An underwater gripper hangs from a clear acrylic rod. This piece joins the rod to the gripper's lid. Take the centre of the lid's top face as datum.

- The rod is 18 mm thick and ends in a spigot of 13.9 mm, 3.4 mm long, on the datum's axis. It is to be joined for good.
- The lid is 36 mm wide. It has M2 threads at (±6, ±15) for M2 × 10 screws.
- M2 × 20 bolts at (±11, ±15) run on down to nuts whose far faces lie 15.1 mm below the datum.
- A sideways knock of 50 N can strike the gripper 52 mm below the datum, across the lid.
- It works in sea water.
- Ten a year.

The foot is flat, so it is laser-cut from 4 mm cast acrylic, which solvent cement joins to the acrylic rod. The small holes are drilled and the 14 mm seat is reamed, because the spigot has only 0.1 mm of play for cement. Cutting and reaming leave stresses in the acrylic, and the cement would craze it there, so the foot is annealed before it is cemented: two hours at 80 °C, then slow cooling in the oven.

At 4 mm the plate is thicker than the spigot is long, so the spigot stays 0.6 mm clear of the lid. The long bolts still pass right through their nuts. But cast sheet sold as 4 mm may be anything from 3.2 to 4.8 mm thick. At 3.2 mm the spigot would stand out by 0.2 mm and hold the foot off the lid; at 4.8 mm the bolts would end only 0.1 mm past their nuts. So the sheet is measured before it is cut, and must be 3.6 to 4.5 mm thick.

The plate is 30 × 36 mm with R4 corners and uses the lid's full width. In the knock it tips about its edge, 33 mm from the far row of screws: 50 × 52 / 33 = 79 N, or 20 N on each of four. The plate bends most on the pressed side, where its edge lies 11 mm from the seat's: 79 × 11 / (30 × 4² / 6) = 11 MPa, or 13 MPa in 3.6 mm sheet. For a knock, that is low for acrylic.

The model, in build123d:

```python
"""Stem foot."""

from build123d import *

SCREW_CLEAR = 2.4
PLATE_W = 36
ROW_Y = 15
BOLT_X = 11
FOOT_SCREW_X = 6
FOOT_L, FOOT_T, FOOT_R = 30, 4, 4
FOOT_BORE = 14


def four(x):
    """Two holes in each of the two rows along the plate's 30 mm edges."""
    return [(i * x, j * ROW_Y) for j in (-1, 1) for i in (-1, 1)]


with BuildPart() as foot:
    with BuildSketch():
        RectangleRounded(FOOT_L, PLATE_W, FOOT_R)
        Circle(FOOT_BORE / 2, mode=Mode.SUBTRACT)
        with Locations(*four(BOLT_X), *four(FOOT_SCREW_X)):
            Circle(SCREW_CLEAR / 2, mode=Mode.SUBTRACT)
    extrude(amount=FOOT_T)

result = foot.part
```
